This part closes the rear of a small robot joint against coolant mist and swarf, and fitters take it off to reach the brake's hand release. The housing's end face, 82 across, is the datum: it has a 68 mm bore and four M2.5 threads on a 74 circle, a 65 mm circuit board lies 4.9 below it, and the release's knob stands 2 above it within a 62 circle. It carries no load but knocks, should have no edge that hurts a person beside the arm, and is made 300 times a year.

The cap must seal, clear the knob and come off often. I turn it from a 6061 slug and paint it, with the spigot masked: it has only 0.05 of play a side, which a coat would fill.

A spigot of 67.9 enters the bore by 4, which stops 0.9 above the board. It carries a groove for an O-ring of 1.5 cord. The gap there is 1.16, so the cord is squeezed by about 22%, and it seals on the bore however often the screws are undone.

The cap stands 6 high outside and is hollowed to 63, with a 2 mm skin. That leaves 2 mm over the knob, so the lid can't press the brake open. The rim stays solid for the screws. Their heads sink flush with it, with 2.5 of metal under each.

The outer edge has a radius of 2.5, for people's sake. The middle of the face stands 1 mm above the rim.

The cap's side is flush with the housing, so with the screws out there is nothing to pull it by against the grip of the O-ring. Two M2.5 threads therefore go through the rim, opposite each other on the 74 circle and midway between the screws, where the housing's face is solid. Two of the cap's own screws, 8 long and turned in alternately, go through the 5 mm rim and push the cap up by 3, which lifts the O-ring's groove out of the bore. The threads lie outside the O-ring, so they let no mist in, and they are plugged while the cap is painted.

The model, in FreeCAD:

```python
"""Wrist cap. z runs from the seam at the joint's output, so the housing's end face is at z = 104."""

import math
import FreeCAD as App
import Part
from FreeCAD import Vector

od, length, rim = 82, 110, 68
cap, cap_skin, cap_round, cap_pcd, cap_screw = 6, 2, 2.5, 74, 2.5
CAP_SPIGOT, CAP_CORD, CAP_STEP = 4, 1.5, 1
z_cap = length - cap
CLEARANCE = {2: 2.4, 2.5: 2.9, 3: 3.4, 4: 4.5, 5: 5.5, 6: 6.6, 8: 9, 10: 11}
HEAD = {2: 3.8, 2.5: 4.5, 3: 5.5, 4: 7, 5: 8.5, 6: 10, 8: 13}


def lathe(*points):
    """The half section of a round piece, from corners (diameter, z); a third number rounds that square corner or, if negative, chamfers it."""
    corners = [Vector(p[0] / 2, 0, p[1]) for p in points]
    edges, ends = [], []
    for i, p in enumerate(points):
        corner = corners[i]
        if len(p) == 2:
            ends.append((corner, corner))
            continue
        size = abs(p[2])
        a = corner + (corners[i - 1] - corner).normalize() * size
        b = corner + (corners[(i + 1) % len(corners)] - corner).normalize() * size
        ends.append((a, b))
        if p[2] > 0:
            centre = a + b - corner
            middle = centre + (corner - centre).normalize() * size
            edges.append(Part.Arc(a, middle, b).toShape())
        else:
            edges.append(Part.LineSegment(a, b).toShape())
    for (_, start), (end, _) in zip(ends, ends[1:] + ends[:1]):
        edges.append(Part.LineSegment(start, end).toShape())
    return Part.Face(Part.Wire(Part.sortEdges(edges)[0]))


def circle_of(pcd, count, z, start=0):
    """Places on a bolt circle."""
    angles = [math.radians(start + 360 * k / count) for k in range(count)]
    return [Vector(pcd / 2 * math.cos(a), pcd / 2 * math.sin(a), z) for a in angles]


def drilled(part, places, d, depth):
    return part.cut([Part.makeCylinder(d / 2, depth, p - Vector(0, 0, depth)) for p in places])


def counterbored(part, places, d, depth, sunk):
    part = drilled(part, places, CLEARANCE[d], depth)
    return drilled(part, places, math.ceil(HEAD[d] * 2 + 1) / 2, sunk)


low, spigot, land = z_cap - CAP_SPIGOT, rim - 0.1, length - CAP_STEP
groove, face = rim - 1.55 * CAP_CORD, cap_pcd - HEAD[cap_screw] - 3
section = lathe((rim - 5, low), (spigot, low, -0.4), (spigot, low + 1), (groove, low + 1), (groove, low + 3), (spigot, low + 3), (spigot, z_cap),
                (od, z_cap, -0.4), (od, land, cap_round), (face + 2 * CAP_STEP, land), (face, length), (0, length),
                (0, length - cap_skin), (rim - 5, length - cap_skin, 1))
part = section.revolve(Vector(0, 0, 0), Vector(0, 0, 1), 360)
part = counterbored(part, circle_of(cap_pcd, 4, length, 45), cap_screw, cap, CAP_STEP + cap_screw)
part = drilled(part, circle_of(cap_pcd, 2, land, 90), cap_screw, land - z_cap)  # threads through the rim: two of the cap's own screws jack it off

result = part
Part.show(result)
```
